- Frames and protects an infrared sensor on the front of a surveying instrument's handle.
- Datum: the handle's flat front face, 24 mm wide and 38 mm high; outward is positive.
- The face has an opening 16.4 x 30.5 mm for the sensor's body.
- Sensor: 16 x 30 mm with 1 mm corners, its flat front at +2 mm. From that front bulges a window, about 11 mm wide and 26 mm high, up to +4.5 mm. The sensor has no fixings of its own and must be held and located by this piece.
- The window is the first thing to hit a wall or a case, and must not.
- From its middle the window must see at least 60 degrees to each side.
- Rain, sun, -20 to +50 °C. 3,000 a year.

The window needs a rim that stands further out than it does but doesn't block its view. The bezel is a frame 8 mm deep, 3.5 mm beyond the window's crest, moulded in PC-ABS for impact. It covers the 24 x 38 mm face and is bonded to it.

From behind, a pocket of 16.2 x 30.2 mm, 2 mm deep, takes the sensor's body. It ends at a ledge 0.9 mm wide, against which the sensor's flat front is bonded. Pocket and ledge locate it in all directions.

In front of the ledge the opening flares by 14 degrees on every side, to 17.4 mm wide at the rim. From the window's crest the rim is then 8.7 mm aside and 3.5 mm ahead, which leaves a view of 68 degrees to each side.

The outside has 2 degrees of draft, and its front edge is rounded by 1 mm. Both halves of the mould pull straight.

CAD program (FreeCAD, mm):

```python
"""Finder bezel."""

import math
import FreeCAD as App
import Part
from FreeCAD import Vector


def rise(run, angle):
    return run * math.tan(math.radians(angle))


def outline(w, h, r, z, inset=0):
    """A closed wire round an oblong with rounded corners, with every side moved in by inset."""
    r = max(r - inset, 0.3)
    u, v = w / 2 - inset - r, h / 2 - inset - r
    arcs = []
    for k, (a, b) in enumerate(((-1, -1), (1, -1), (1, 1), (-1, 1))):
        angles = [math.radians(180 + 90 * k + turn) for turn in (0, 45, 90)]
        arcs.append([Vector(a * u + r * math.cos(t), b * v + r * math.sin(t), z) for t in angles])
    edges = []
    for (start, middle, end), following in zip(arcs, arcs[1:] + arcs[:1]):
        edges.append(Part.Arc(start, middle, end).toShape())
        edges.append(Part.LineSegment(end, following[0]).toShape())
    return Part.Wire(edges)


def along_z(w, h, r, start, end, angle=0, inset=0):
    """An oblong pulled from start to end: an extrusion with draft."""
    far_inset = inset + rise(end - start, angle)
    return Part.makeLoft([outline(w, h, r, start, inset), outline(w, h, r, end, far_inset)], True, True)


FINDER = (24, 38)
FINDER_WINDOW = (16, 30)
FINDER_DEEP = 8

bezel = along_z(*FINDER, 3, 0, FINDER_DEEP, 2)
top_edges = [e for e in bezel.Edges if e.BoundBox.ZMin > FINDER_DEEP - 0.01]
bezel = bezel.makeFillet(1, top_edges)
bezel = bezel.cut(along_z(*FINDER_WINDOW, 1, 2, FINDER_DEEP + 1, -14, inset=0.8))
bezel = bezel.cut(along_z(*FINDER_WINDOW, 1, -1, 2, 0, inset=-0.1))

result = bezel
Part.show(result)
```
